Between each cover of a combat robot and the side rails there is a long gap that lets in debris. Close it. There are two covers and two rails, so four pieces a year.

Measure from the rail's outer edge inward, and lengthwise from the cover's middle. The rail is 19.05 mm wide. The cover's edge runs at 16.35 mm. The cover is 344 mm long and lies flat on the frame at both ends. From 150.5 mm each way it rises at 22.5 degrees to 10 mm above the rail, and stays at that height between.

The rail has 4.1 mm holes at 8.05 mm in, at the middle and 162 mm each way. There is no working load, only knocks, and hands touch the edges.

An angle does it: a foot on the rail and an upstand under the cover's edge. Bare 5052-H32 sheet of 1.52 mm is light and takes a bend of its own thickness in radius. It is laser-cut and folded once, and its edges are then broken for the hands.

The whole strip is 18.85 mm wide, so it stays within the rail, and the upstand's outer face stands 1 mm behind the cover's edge. It is 9.9 mm high, 0.1 mm under the cover. It is 280 mm long and its ends slope at 22.5 degrees like the cover; a small three-cornered opening stays beyond each end.

The foot runs the full 344 mm. Where the cover lies flat, the foot is only 15.8 mm wide and clears its edge by 0.5 mm. Three 4.1 mm holes take the rivets.

The part in FreeCAD (millimetres):

```python
"""Side strip. Lies on a rail, with its outer edge on y = 0 and its upstand toward +y, under the lid's edge."""

import math
import FreeCAD as App
import Part
from FreeCAD import Vector

TUBE_W = 19.05
RAIL_IN = 114.3  # from the centre line to a rail's inner face
RAIL_OUT = RAIL_IN + TUBE_W
FRONT_X, TAIL_X = -49, 295  # the outer faces of the front and rear members
LID_L = TAIL_X - FRONT_X
LID_FOOT = 150.5
LID_RISE = 10
LID_SLOPE = 22.5
STRIP_T, STRIP_BEND_R = 1.52, 1.52
STRIP_W = TUBE_W - 0.2
STRIP_H = LID_RISE - 0.1
STRIP_WALL_HALF = 140  # half the length of the upstand, whose ends follow the lid's slopes
STRIP_END_H = (LID_FOOT - STRIP_WALL_HALF) * math.tan(math.radians(LID_SLOPE)) - 0.2
STRIP_CREST = STRIP_WALL_HALF - (STRIP_H - STRIP_END_H) / math.tan(math.radians(LID_SLOPE))
RIVET_X, RIVET_Y, RIVET_HOLE = (-162, 0, 162), 125.3, 4.1

outside = STRIP_BEND_R + STRIP_T


def point(y, z):
    return Vector(-STRIP_WALL_HALF, y, z)


def bend(start, radius, end):
    """An arc about the bend's centre, through its middle at 45 degrees."""
    d = radius * math.sqrt(0.5)
    return Part.Arc(start, point(STRIP_W - outside + d, outside - d), end).toShape()


outer_start, outer_end = point(STRIP_W - outside, 0), point(STRIP_W, outside)
inner_start, inner_end = point(STRIP_W - STRIP_T, outside), point(STRIP_W - outside, STRIP_T)
section = Part.Wire([
    Part.LineSegment(point(0, 0), outer_start).toShape(),
    bend(outer_start, outside, outer_end),
    Part.LineSegment(outer_end, point(STRIP_W, STRIP_H)).toShape(),
    Part.LineSegment(point(STRIP_W, STRIP_H), point(STRIP_W - STRIP_T, STRIP_H)).toShape(),
    Part.LineSegment(point(STRIP_W - STRIP_T, STRIP_H), inner_start).toShape(),
    bend(inner_start, STRIP_BEND_R, inner_end),
    Part.LineSegment(inner_end, point(0, STRIP_T)).toShape(),
    Part.LineSegment(point(0, STRIP_T), point(0, 0)).toShape(),
])
strip = Part.Face(section).extrude(Vector(2 * STRIP_WALL_HALF, 0, 0))

slope = [(STRIP_WALL_HALF, 0), (STRIP_WALL_HALF, STRIP_END_H), (STRIP_CREST, STRIP_H)]
outline = [Vector(x, 0, z) for x, z in slope + [(-x, z) for x, z in slope[::-1]]]
strip = strip.common(Part.Face(Part.makePolygon(outline + outline[:1])).extrude(Vector(0, STRIP_W, 0)))

strip = strip.fuse(Part.makeBox(LID_L, STRIP_W - outside, STRIP_T, Vector(-LID_L / 2, 0, 0))).removeSplitter()
for x in RIVET_X:
    strip = strip.cut(Part.makeCylinder(RIVET_HOLE / 2, STRIP_T + 2, Vector(x, RAIL_OUT - RIVET_Y, -1)))

result = strip
Part.show(result)
```
